This is the rear wall of a pallet shuttle's hood, 980 mm wide and 155 mm high up to the deck; 100 are needed a year. Measured from mid-width and the lower edge, seen from outside: wheels with 130 mm treads pass through it 343 mm either side, their axes moving between 20 and 50 mm up; channels 124 mm wide and 15 mm deep cross the deck at 287 mm either side; sensor lenses of up to 48 × 21 mm look out at 103 mm either side, 74 mm up; a slim sensor looks out 427 mm to the left, 125 mm up. The side covers have a 24 × 24 mm top bevel and meet the wall along corners that slant back by 25° from 444 mm out. A 44 mm isolator handle turns behind the centre, 106 mm up, and four operator units with 22 mm necks need places within reach.

The wall carries little load but needs many openings in true positions. I laser cut all of them in one flat blank of 3 mm S235, then bend the two corner facets back by 25° with a 3 mm inside radius. It is welded into the hood and painted.

The wheel arches are 144 mm wide, open at the bottom, and reach 120 mm up. A raised tread tops out at 50 + 65 = 115 mm, so 5 mm remains above it and 7 mm at each side. Between arch and deck channel, 20 mm of sheet is left to tie the wall together.

The sensor windows are 56 × 28 mm, which leaves at least 3 mm round the largest lens. A 12 × 32 mm slot serves the slim sensor. The isolator is turned through a 60 mm round window, with 8 mm beyond each end of its handle. Four 22.4 mm holes take the operator units, two beside the isolator and two lower down. The facets' top corners are cut to follow the bevel.

The part in CadQuery (millimetres):

```python
"""Rear plate, seen from outside: X runs to the right from mid-width, Z up from 52 mm below the lower edge. The outer face lies at Y = -550."""

import math
import cadquery as cq

WIDTH, LENGTH = 980, 1100
SKIRT_Z, DECK_Z = 52, 207
SKIN_T = 3
SKIN_BEND_R = 3
BEVEL = 24
FACET_X, FACET_ANGLE = 444, 25
ARCH_R, ARCH_Z = 72, 100
WINDOW_X, WINDOW_Z, WINDOW_SIZE = 103, 126, (56, 28)
SLOT_X, SLOT_Z, SLOT_SIZE = 427, 177, (12, 32)
TROUGH_W, TROUGH_Z, TROUGH_T = 124, 192, 2
PANEL_D, BUTTON_AT, LAMP_AT = 22.4, (62, 165), (46, 84)  # rear face, cut-outs to IEC 60947-5-1
ISOLATOR_Z, ISOLATOR_WINDOW = 158, 60
AISLE_X = 343
STRIP_X = 287
SIDES = (-1, 1)
FACE_Y = LENGTH / 2
FACET_DEPTH = (WIDTH / 2 - FACET_X) * math.tan(math.radians(FACET_ANGLE))


def both_sides(*points):
    return [(s * x, y) for x, y in points for s in SIDES]


def rounded_openings(points, width, height, r):
    return (
        cq.Workplane("XZ", origin=(0, -FACE_Y, 0))
        .pushPoints(points)
        .rect(width, height)
        .extrude(-SKIN_T)
        .edges("|Y")
        .fillet(r)
    )


def facet_plane(sx):
    """On the outside of a corner facet: X runs outward from the bend, Y up."""
    way = cq.Vector(sx * math.cos(math.radians(FACET_ANGLE)), math.sin(math.radians(FACET_ANGLE)), 0)
    return cq.Plane(origin=(sx * FACET_X, -FACE_Y, 0), xDir=way, normal=way.cross(cq.Vector(0, 0, 1)))


END_SECTION = [(-WIDTH / 2, FACET_DEPTH - FACE_Y), (-FACET_X, -FACE_Y), (FACET_X, -FACE_Y), (WIDTH / 2, FACET_DEPTH - FACE_Y)]

# inside of the sheet, from right to left
inner_end_x = WIDTH / 2 - SKIN_T * math.sin(math.radians(FACET_ANGLE))
inner_end_y = FACET_DEPTH - FACE_Y + SKIN_T * math.cos(math.radians(FACET_ANGLE))
inner_bend_x = FACET_X - SKIN_T * math.tan(math.radians(FACET_ANGLE / 2))
inner_y = SKIN_T - FACE_Y
INNER_SECTION = [(inner_end_x, inner_end_y), (inner_bend_x, inner_y), (-inner_bend_x, inner_y), (-inner_end_x, inner_end_y)]

slant = 1 / math.cos(math.radians(FACET_ANGLE))
end, bevel = (WIDTH / 2 - FACET_X) * slant, (WIDTH / 2 - BEVEL - FACET_X) * slant

plate = (
    cq.Workplane("XY", origin=(0, 0, SKIRT_Z))
    .polyline(END_SECTION + INNER_SECTION)
    .close()
    .extrude(DECK_Z - SKIRT_Z)
)
plate = plate.edges("|Z").filter(lambda e: abs(e.Center().y - inner_y) < 0.1).fillet(SKIN_BEND_R)
plate = plate.edges("|Z").filter(lambda e: abs(e.Center().y + FACE_Y) < 0.1).fillet(SKIN_BEND_R + SKIN_T)

plate = (
    plate.copyWorkplane(cq.Workplane("XZ", origin=(0, -FACE_Y, 0)))
    .pushPoints(both_sides((AISLE_X, 0)))
    .slot2D(2 * ARCH_Z + 2 * ARCH_R, 2 * ARCH_R, 90)
    .cutBlind(-SKIN_T)
    .cut(rounded_openings(both_sides((STRIP_X, DECK_Z)), TROUGH_W, 2 * (DECK_Z - TROUGH_Z), TROUGH_T))
    .cut(rounded_openings(both_sides((WINDOW_X, WINDOW_Z)), *WINDOW_SIZE, 1.5))
    .cut(rounded_openings([(-SLOT_X, SLOT_Z)], *SLOT_SIZE, 1.5))
    .pushPoints(both_sides(BUTTON_AT, LAMP_AT))
    .circle(PANEL_D / 2)
    .cutBlind(-SKIN_T)
    .pushPoints([(0, ISOLATOR_Z)])
    .circle(ISOLATOR_WINDOW / 2)
    .cutBlind(-SKIN_T)
)

for sx in SIDES:
    corner = (
        cq.Workplane(facet_plane(sx))
        .polyline([(bevel, DECK_Z), (end, DECK_Z - BEVEL), (end + 1, DECK_Z - BEVEL), (end + 1, DECK_Z + 1), (bevel, DECK_Z + 1)])
        .close()
        .extrude(2 * SKIN_T, both=True)
    )
    plate = plate.cut(corner)

result = plate
```
